Between the two side doors on the left of an outdoor generator set, a 250 mm wide post closes the wall, and both doors latch and seal against it. From the middle of its foot on the skid, which takes M10 bolts 45 mm to each side, a rain gutter lies 1,835 mm up (M8, 45 mm to each side), and door sills up to 120 mm and headers from 1,570 mm bolt to its sides with M8 at 65, 1,630 and 1,770 mm, all 28 mm in from the outer face. Between sill and header each door's push-on seal needs a rim 50 mm in from that face, reaching 25 mm into the opening; a stop button's cup, 79 mm across behind a 112 mm rim that has three M4 threads on a 98 mm circle, sits 1,177 mm up, a lifting portal begins 95 mm in, each latch pulls with about 100 N on a keeper, 276 x 40 x 4 mm, that is welded across the backs of both rims 845 mm up, and 150 posts are needed a year.

The portal behind takes the lifting load, so this post only has to close the wall, carry the gutter, hold the seals and bear the latches. A pan folded from 1.5 mm DC01 is enough. Its 50 mm flanges on all four sides make it stiff, give every neighbour a flat face to bolt to, and leave 45 mm to the portal.

Along the doors the side flanges are folded once more, outward, into 25 mm lips for the seals. The lips run only from 120 to 1,570 mm, because above and below them headers and sills lie flat against the sides.

The stop button's cup drops into an 80 mm hole on the centre line, which leaves 85 mm of sheet on each side. Three 4.5 mm holes take its screws.

One laser-cut blank holds all of this, so the bolt holes and the button's place need no marking out. Powder coating protects the post outdoors.

CAD program (build123d, mm):

```python
"""Post left: the plain post of the right side, with holes for the stop button's cup.

Built on its outer face: x runs along the wall from a lower corner, y up, z inward. The middle of its foot is at x = 125.
"""

import math
from build123d import *

DECK, EAVE = 230, 2120  # foot and top of the walls
WALL_H = EAVE - DECK
SHEET = 1.5
BEND_R = 4
WALL = 50  # depth of the wall pans
BOLT_IN = 28  # from the outer face to the bolts in the flanges
POST_W = 250
POST_TOP = 2065
SILL_TOP = 350
BAY_H = 1450
BAY_TOP = SILL_TOP + BAY_H
SEAL_LIP = 25
SILL_BOLT_Z = 295
HEADER_BOLTS_Z = (1860, 2000)
POST_BOLTS = (80, POST_W - 80)
STOP_Z = 1407
X, Y, Z = Vector(1, 0, 0), Vector(0, 1, 0), Vector(0, 0, 1)
CUT = Mode.SUBTRACT
ON_BASE = (Align.CENTER, Align.CENTER, Align.MIN)


def boss(d, starts, way, length, mode=Mode.ADD):
    """Cylinders that stand on the points."""
    with Locations(*[Plane(Vector(p), z_dir=way) for p in starts]):
        Cylinder(d / 2, length, align=ON_BASE, mode=mode)


def drill(d, starts, way, depth):
    boss(d, starts, way, depth, CUT)


def pierce(d, points, way=Z, reach=7):
    """Holes through the sheet that lies at the points."""
    drill(d, [Vector(p) - way * reach for p in points], way, 2 * reach)


def circle_of(d, count, z=0, start=0):
    """Points on a pitch circle about z."""
    return [Vector(d / 2, 0, z).rotate(Axis.Z, start + 360 * k / count) for k in range(count)]


def plate(corners, t, z=0, radius=0, mode=Mode.ADD):
    """A flat plate with this outline."""
    with BuildSketch(Plane.XY.offset(z)) as outline:
        Polygon(*corners, align=None)
        if radius:
            fillet(outline.vertices(), radius)
    extrude(outline.sketch, t, dir=Z, mode=mode)


def oblong(x0, x1, y0, y1):
    """Corners whose sides are bottom, right, top and left, in this order."""
    return [(x0, y0), (x1, y0), (x1, y1), (x0, y1)]


def flange(edge, span, flat, angle, t, r):
    """A bend and its flat leg. The edge's x points out of the sheet, y through it, z along it. Gives the leg's far edge."""
    hinge = Axis(edge.origin + edge.y_dir * (t + r if angle > 0 else -r), edge.z_dir * math.copysign(1, angle))
    with BuildSketch(Plane(edge.origin, edge.y_dir, edge.x_dir)) as root:
        Polygon(*oblong(0, t, *sorted(span)), align=None)
    revolve(root.sketch, hinge, abs(angle))
    about = Axis((0, 0, 0), hinge.direction)
    way = edge.x_dir.rotate(about, abs(angle))
    extrude(root.sketch.rotate(hinge, abs(angle)), flat, dir=way)
    return Plane(hinge.position + (edge.origin - hinge.position).rotate(about, abs(angle)) + way * flat, way, edge.z_dir)


def pan(corners, depths, lips=None, t=SHEET, r=BEND_R, spans=None):
    """A sheet with these outside corners, counter-clockwise, and a flange of the given depth on each side (0: none).

    lips: {side: (width, ends)} folds that flange again, over the sheet or, with a negative width, away from it.
    spans: {side: ends} shortens a flange. ends are two points on that side, or None for all of it.
    """
    lips, spans = lips or {}, spans or {}
    corners = [Vector(c) for c in corners]
    outs = [(b - a).normalized().cross(Z) for a, b in zip(corners, corners[1:] + corners[:1])]
    backs = [(r + t) * bool(depth) for depth in depths]
    flat = []
    for k, corner in enumerate(corners):
        m, n = outs[k - 1], outs[k]
        flat.append(corner - (n.cross(Z) * backs[k - 1] - m.cross(Z) * backs[k]) / m.cross(n).Z)
    plate([(p.X, p.Y) for p in flat], t)
    for k, depth in enumerate(depths):
        if not depth:
            continue
        edge = Plane(flat[k], outs[k], outs[k].cross(Z))
        whole = spans.get(k, (flat[k], flat[(k + 1) % len(flat)]))
        along = lambda ends: [(Vector(p) - flat[k]).dot(edge.z_dir) for p in ends or whole]
        rim = flange(edge, along(None), depth - (r + t) * (1 + (k in lips)), 90, t, r)
        if k in lips:
            width, ends = lips[k]
            flange(rim, along(ends), width - r - t if width > 0 else -width - r, math.copysign(90, width), t, r)


JAMB_BOLTS = [z - DECK for z in (SILL_BOLT_Z, *HEADER_BOLTS_Z)]


def jamb_lip(x):
    """The lip that carries a door's seal."""
    return -SEAL_LIP, ((x, SILL_TOP - DECK), (x, BAY_TOP - DECK))


def foot_and_head_holes(feet, heads, start=0, high=WALL_H):
    pierce(11, [(y - start, 0, BOLT_IN) for y in feet], Y)
    pierce(9, [(y - start, high, BOLT_IN) for y in heads], Y)


def make_post_right():
    with BuildPart() as part:
        pan(oblong(0, POST_W, 0, POST_TOP - DECK), [WALL] * 4, {1: jamb_lip(POST_W), 3: jamb_lip(0)})
        foot_and_head_holes(POST_BOLTS, POST_BOLTS, high=POST_TOP - DECK)
        pierce(9, [(u, v, BOLT_IN) for u in (0, POST_W) for v in JAMB_BOLTS], X)
    return part.part


STOP_CUP_SCREWS = circle_of(98, 3, start=90)

middle = Vector(POST_W / 2, STOP_Z - DECK)
with BuildPart() as part:
    add(make_post_right())
    pierce(80, [middle])
    pierce(4.5, [middle + p for p in STOP_CUP_SCREWS])

result = part.part
```
